Between a robot's tool face and the plate that carries its vacuum gripper, at least 60 mm must stay free for an air hose; this part bridges that gap. Above is an ISO 9409-1-50-4-M6 face: 63 mm across, a 31.5 mm centring bore, four M6 threads on a 50 mm circle and a 6 mm pin hole on the same circle. Below, the plate has a round recess of 39 mm, 4 mm deep, with a central hole for one M8 screw from underneath and two radial slots for 6 mm dowels, 13.5 mm either side of the centre. Gripper and carton weigh 25 kg, and the joints above can put up to 105 N m of bending and 105 N m of twist into it. One an arm, 400 a year.

A slim post leaves the most room for the hose. With 25 mm of solid bar, 105 N m of bending gives 68 MPa and the same twist 34 MPa, low for 7075-T6, which also keeps weight off the wrist. The part is turned from bar and anodised.

The top flange is 63 mm across and 7 mm thick. Its pilot has 0.1 mm of play in the centring bore, so that pilot and pin go in together. The foot is 84 mm below the tool face, which leaves 73 mm between flange and plate, and 67 mm under the heads of the M6 screws.

The foot widens at 30° to 38.95 mm and centres the plate. It could not be much wider: the M6 heads on the 50 mm circle pass it with 0.5 mm to spare.

One M8 thread, 18 mm deep, holds the plate. Twist goes through two pressed-in dowels, 105 / 0.027 = 3.9 kN on each, so it doesn't depend on the screw's friction.

CAD program (build123d, mm):

```python
"""Stem."""

from dataclasses import dataclass
from math import cos, hypot, radians, sin, tan
from build123d import *

FIT = 0.05
LOCATING_PIN = 6
ISO_FACE_D, ISO_PCD, ISO_BORE, ISO_PIN = 63, 50, 31.5, 6  # ISO 9409-1-50-4-M6
LOCK_RING_M = 165
LOCK_NUT_M = 130
STEM_D, STEM_L, STEM_FLANGE_T, STEM_HUB = 25, 84, 7, (36, 6)
STEM_FOOT = (39, 10)
STEM_TAPER = 30
STEM_PIN_R = 13.5
STEM_PILOT_PLAY = 0.1  # in the tool flange's bore, so that pilot and pin go in together
G18, G18_PITCH = 9.728, 0.907  # G1/8 pipe thread
PITCH = {2.5: 0.45, 3: 0.5, 4: 0.7, 5: 0.8, 6: 1, 8: 1.25, 10: 1.5, 12: 1.75, 16: 2, 20: 1.5, 22: 1.5, 30: 1.5, LOCK_NUT_M: 1.5, LOCK_RING_M: 1.5, G18: G18_PITCH}
FREE = {3: 3.4, 4: 4.5, 5: 5.5, 6: 6.6, 8: 9, 10: 11, 12: 13.5}
UP, DOWN = (0, 0, 1), (0, 0, -1)


@dataclass(frozen=True)
class Bore:
    """A drilled hole from a point on a face. thread: length tapped; sink: countersink's diameter; recess: counterbore's diameter and depth."""
    at: tuple
    way: tuple
    d: float
    depth: float
    thread: float = 0
    sink: float = 0
    recess: tuple = ()
    reamed: bool = False
    through: bool = True

    core = property(lambda b: round(b.d - PITCH[b.d] + 0.001, 1) if b.thread else b.d)


def tapped(at, way, m, length, through=False):
    return Bore(at, way, m, length if through else length + 3 * PITCH[m], thread=length, through=through)


def dowelled(at, way, d, depth, through=False, tight=False):
    """A reamed hole; the one that keeps the dowel is reamed under size."""
    return Bore(at, way, round(d - 0.02 * tight, 2), depth, reamed=True, through=through)


def polar(r, angle, z=0):
    return (r * cos(radians(angle)), r * sin(radians(angle)), z)


def spread(count):
    """Angles of a ring of screws; 0 stays free for the dowel."""
    return [(k + 0.5) * 360 / count for k in range(count)]


def broken(points):
    """An outline's corners; one with a third number is chamfered by it."""
    out = []
    for k, p in enumerate(points):
        for q in (points[k - 1], points[(k + 1) % len(points)]) if len(p) == 3 else ():
            share = p[2] / hypot(q[0] - p[0], q[1] - p[1])
            out.append((p[0] + (q[0] - p[0]) * share, p[1] + (q[1] - p[1]) * share))
        out += [p] * (len(p) != 3)
    return out


def outline(points, plane=Plane.XY):
    """A face through the points; (a, b, None, None) lies on an arc between its neighbours."""
    points = broken(points)
    spots = [plane.from_local_coords((p[0], p[1], 0)) for p in points]
    edges = []
    for k, p in enumerate(points):
        following = (k + 1) % len(points)
        if len(p) == 4:
            edges.append(Edge.make_three_point_arc(spots[k - 1], spots[k], spots[following]))
        elif len(points[following]) != 4 and (spots[k] - spots[following]).length > 1e-6:
            edges.append(Edge.make_line(spots[k], spots[following]))
    return Face(Wire(edges))


def section(points):
    """Half section (radius, z) of a round piece."""
    return outline(points, Plane.XZ)


def drill(bores):
    """Takes the holes out of the piece that is being built."""
    cutters = []
    for b in bores:
        r, core, lead = b.d / 2, b.core / 2, 1.5
        mouth = [(b.recess[0] / 2, -lead), (b.recess[0] / 2, b.recess[1]), (r, b.recess[1])] if b.recess else [(b.sink / 2, -lead), (b.sink / 2, 0), (r, b.sink / 2 - r)] if b.sink else [(r, -lead)]
        if b.through:
            end = [(r, b.depth + lead), (0, b.depth + lead)]
        else:
            end = [(r, b.thread), (core, b.thread)] * bool(b.thread) + [(core, b.depth), (0, b.depth + core * tan(radians(31)))]
        cutters.append(Plane(b.at, z_dir=b.way) * Rot(0, 0, 25) * Solid.revolve(section([(0, -lead), *mouth, *end]), 360, Axis.Z))
    add(cutters, mode=Mode.SUBTRACT)


def stem_profile():
    """z = 0 is the tool flange's face. The foot is just slim enough to let the flange's screws pass."""
    pilot, hub, foot, heel = (ISO_BORE - STEM_PILOT_PLAY) / 2, STEM_FLANGE_T + STEM_HUB[1], (STEM_FOOT[0] - FIT) / 2, STEM_FOOT[1] - STEM_L
    return [(0, 4), (pilot, 4, 0.5), (pilot, 0), (ISO_FACE_D / 2, 0, 0.5), (ISO_FACE_D / 2, -STEM_FLANGE_T, 0.5), (STEM_HUB[0] / 2, -STEM_FLANGE_T), (STEM_HUB[0] / 2, -hub), (STEM_D / 2, -hub - 4),
            (STEM_D / 2, heel + (foot - STEM_D / 2) / tan(radians(STEM_TAPER))), (foot, heel), (foot, -STEM_L, 0.5), (0, -STEM_L)]


def stem_flange_holes():
    return [Bore(polar(ISO_PCD / 2, a), DOWN, FREE[6], STEM_FLANGE_T) for a in spread(4)] + [dowelled((ISO_PCD / 2, 0, 0), DOWN, ISO_PIN, STEM_FLANGE_T, True, tight=True)]


def stem_end_holes():
    """The screw holds the gripper's plate; the two dowels carry the twist"""
    return [tapped((0, 0, -STEM_L), UP, 8, 18), *[dowelled((side * STEM_PIN_R, 0, -STEM_L), UP, LOCATING_PIN, 8, tight=True) for side in (-1, 1)]]


with BuildPart() as stem:
    revolve(section(stem_profile()), Axis.Z)
    drill(stem_flange_holes() + stem_end_holes())

result = stem.part
```
